This part locks a folding drone arm by hand. Two aluminium hinge halves, 30 mm across, meet at a flat face; that face is the datum.

- Inboard, the root half has an M32 × 1.5 thread from 13.5 to 23.
- Outboard, the other half ends in a shoulder at 12.5, where a 25 mm arm tube begins.
- The part must pull that shoulder toward the root with 1.4 kN from a hand's 5 N m.
- A sprung 3 mm ball stands out of the root to a radius of 16.6, 27 inboard. It should click as the part turns and keep it from working loose.
- A sensor for aluminium faces outboard at 30 inboard, between radii 14 and 19.5. It must see the locked part 0.5 mm away.

Unlocked, the part slides out along the tube and stays on it. Rain, grit, 0 to 45 °C. 240 a year.

I treat it as a union nut. Aluminium 6061 grows with the hinge halves, so warmth does not slacken it, and wet does not swell it as it would nylon. It is turned, then milled for flutes and notches, and hard anodised against wear.

The outboard lip has a 25.4 bore: it passes the tube but catches the 30 mm shoulder. Next to it a 3 mm pilot of 30.2 centres the sleeve. Between pilot and thread the bore opens to 35.6, so nothing else rubs. Under the flutes 1.0 mm of wall remains there, and 1.4 kN over about 207 mm² is 7 MPa.

The mouth has 36 notches for the ball, one for every 0.04 mm of travel. It ends 29.5 inboard, which gives the sensor its 0.5 mm gap. The outside is 40 mm with 12 finger flutes, and a 46 mm flange at the mouth.

The model, in build123d:

```python
"""Front lock sleeve. Z points outboard along the arm, and the hinge face, the brief's datum, lies at z = 5.5."""

from functools import cache
from math import cos, radians, sin, tan
from build123d import *

ADD = Mode.ADD
CUT = Mode.SUBTRACT
UP = (0, 0, 1)


def polar(r, angle, at=(0, 0)):
    return at[0] + r * cos(radians(angle)), at[1] + r * sin(radians(angle))


def level(points, z):
    return [(p[0], p[1], z) for p in points]


ARM_D = 25
FERRULE_SHOULDER = 18
SLEEVE_D = 40
SLEEVE_SPAN = (-24, 22)
SLEEVE_THREAD = 32
SLEEVE_PITCH = 1.5
ROOT_THREAD = (-17.5, -8)
SLEEVE_FLANGE_D = 46
FLUTES = 12
FLUTE_D = 8
FLUTE_DEEP = 1.2
FLUTE_END = -11
SLEEVE_PILOT_D, SLEEVE_PILOT_W, SLEEVE_RELIEF_D = 30.2, 3, 35.6
RATCHET_D = 32.5
RATCHET_END = -18.5
RATCHET_NOTCHES = 36
RATCHET_NOTCH_D = 2.4
RATCHET_NOTCH_R = 15.57


def outline(points, plane=Plane.XY):
    """A face through corners (u, v) or (u, v, radius)."""
    corners, runs = [Vector(*p[:2]) for p in points], []
    for k, corner in enumerate(corners):
        r = points[k][2] if len(points[k]) > 2 else 0
        a, b = (corners[k - 1] - corner).normalized(), (corners[(k + 1) % len(corners)] - corner).normalized()
        half = radians(a.get_angle(b)) / 2
        runs.append([corner + a * (r / tan(half)), corner + (a + b).normalized() * (r / sin(half) - r), corner + b * (r / tan(half))] if r else [corner])
    edges = []
    for run, following in zip(runs, runs[1:] + runs[:1]):
        if len(run) == 3:
            edges.append(Edge.make_three_point_arc(*run))
        if (following[0] - run[-1]).length > 1e-5:
            edges.append(Edge.make_line(run[-1], following[0]))
    return plane * Face(Wire(edges))


def turned(profile, along="z", mode=ADD):
    """Revolves corners (radius, place on the axis)."""
    plane, axis = {"z": (Plane.XZ, Axis.Z), "x": (Plane.YX, Axis.X), "y": (Plane.XY, Axis.Y)}[along]
    return revolve(outline(profile, plane), axis, mode=mode)


def posts(points, way, d, length, mode=ADD):
    add([Solid.make_cylinder(d / 2, length, Plane(p, z_dir=way)) for p in points], mode=mode)


def holes(points, way, d, depth):
    posts(points, way, d, depth, CUT)


def sleeve_profile(flanged):
    r, flange, (start, end) = SLEEVE_D / 2, SLEEVE_FLANGE_D / 2, SLEEVE_SPAN
    mouth = [(flange - 0.5, start), (flange, start + 0.5), (flange, start + 3), (r, start + 3)] if flanged else [(r - 0.5, start), (r, start + 0.5)]
    return [*mouth, (r, end - 6), (r - 4, end)]


SLEEVE_NUT_SPAN = RATCHET_END, ROOT_THREAD[1] + SLEEVE_PITCH
SLEEVE_RELIEF_SPAN = SLEEVE_NUT_SPAN[1], FERRULE_SHOULDER - SLEEVE_PILOT_W


def sleeve_bore():
    """A union nut: its greased thread runs on the root and its lip on the ferrule's shoulder, so a hand's 5 N m press the hinge's faces together with 1.4 kN.
    All three are aluminium, and neither wet nor warmth slackens them."""
    mouth, end = SLEEVE_SPAN
    steps = [(ARM_D + 0.4, end, FERRULE_SHOULDER), (SLEEVE_PILOT_D, FERRULE_SHOULDER, SLEEVE_RELIEF_SPAN[1]), (SLEEVE_RELIEF_D, *SLEEVE_RELIEF_SPAN[::-1]),
             (SLEEVE_THREAD, *SLEEVE_NUT_SPAN[::-1]), (RATCHET_D, RATCHET_END, mouth + 0.5)]
    return [(d / 2, place) for d, *places in steps for place in places] + [(RATCHET_D / 2 + 0.5, mouth)]


FLUTE_AT = [polar(SLEEVE_D / 2 - FLUTE_DEEP + FLUTE_D / 2, k * 360 / FLUTES) for k in range(FLUTES)]


def lock_sleeve(flanged):
    with BuildPart() as sleeve:
        turned(sleeve_profile(flanged) + sleeve_bore())
        holes(level(FLUTE_AT, FLUTE_END), UP, FLUTE_D, 40)
        holes([(*polar(RATCHET_NOTCH_R, k * 360 / RATCHET_NOTCHES), SLEEVE_SPAN[0]) for k in range(RATCHET_NOTCHES)], UP, RATCHET_NOTCH_D, RATCHET_END - SLEEVE_SPAN[0])
    return sleeve.part


@cache
def make_front_lock_sleeve():
    return lock_sleeve(True)


result = make_front_lock_sleeve()
```
